A short belt-drive shaft crosses a hollow aluminium beam in a dispensing machine. This part holds the shaft's two bearings in the beam.

- Datum: the beam's outer rear face, counted inward. Two walls, at 0 to 5 and 35 to 40 mm, are bored 28 mm in line.
- An 8 mm plate is bolted on outside the rear wall; its opening can be shaped to suit.
- Bearings: two 608, 8 x 22 x 7 mm, whose outer rings stand still.
- Belts run at 54 mm inward (up to 400 N) and 20 mm outward (about 170 N, at right angles to the first). The pulleys' rims leave the room from 47 mm inward to 13 mm outward.
- The part must come out again without harm to the beam, and must not creep along its bores.
- 150 a year.

A 7 mm bearing has no proper seat in a 5 mm wall, and two separate seats would have to line up. One sleeve, turned from 6061 aluminium, runs through both walls and carries both bearings. It is 54 mm long, so the rings' middles are 47 mm apart and each belt overhangs its nearest bearing by only 13.5 mm. The inner bearing then takes about 400 x 60.5 / 47 = 515 N.

The outside is 27.98 mm, a sliding fit in the 28 mm bores. A flange 32 mm across and 3 mm thick rests on the rear wall, where a recess in the plate can trap it.

The seats are 21.99 mm and 7 mm deep, slightly tight on rings that stand still. Between them an 18 mm bore leaves 2 mm shoulders. The first end is turned and bored together with the outside. For the second end a collet grips the finished outside, which keeps both seats in line.

The model, in CadQuery:

```python
"""Bearing cartridge. z = 0 is its outer end, 10 mm outside the beam's rear face, and z runs inward."""

import cadquery as cq

BEARING_608 = (8, 12.5, 22, 7)
SEAT_TIGHT, BOND_PLAY = 0.01, 0.02  # the seats' grip on the outer rings, which stand still (N7); the outside's sliding play in the beam
DRIVE_PLATE_T = 8
CARTRIDGE_D = 28
CARTRIDGE_L = 54
CARTRIDGE_RIM = 2
CARTRIDGE_FLANGE = (32, 3)


def barrel(d, z):
    """A cylinder on the z axis, between two z."""
    return cq.Workplane("XY", origin=(0, 0, min(z))).circle(d / 2).extrude(abs(z[1] - z[0]))


def turned(*profile):
    """A body of revolution about z, from (radius, z) corners."""
    return cq.Workplane("XZ").polyline(profile).close().revolve(360, (0, 0, 0), (0, 1, 0))


outside, width = BEARING_608[2:]
r, seat = (CARTRIDGE_D - BOND_PLAY) / 2, CARTRIDGE_RIM + DRIVE_PLATE_T
part = (  # a sliding fit in the beam
    turned((0, 0), (r, 0), (r, CARTRIDGE_L - 0.8), (r - 0.5, CARTRIDGE_L), (0, CARTRIDGE_L))
    .union(barrel(CARTRIDGE_FLANGE[0], (seat - CARTRIDGE_FLANGE[1], seat)))
    .faces("<Z").workplane(origin=(0, 0, 0))
    .cboreHole(outside - 4, outside - SEAT_TIGHT, width)
    .faces(">Z").workplane(origin=(0, 0, CARTRIDGE_L))
    .cboreHole(outside - 4, outside - SEAT_TIGHT, width)
    .faces("<Z or >Z").edges(cq.selectors.RadiusNthSelector(0)).chamfer(0.4)
)

result = part
```
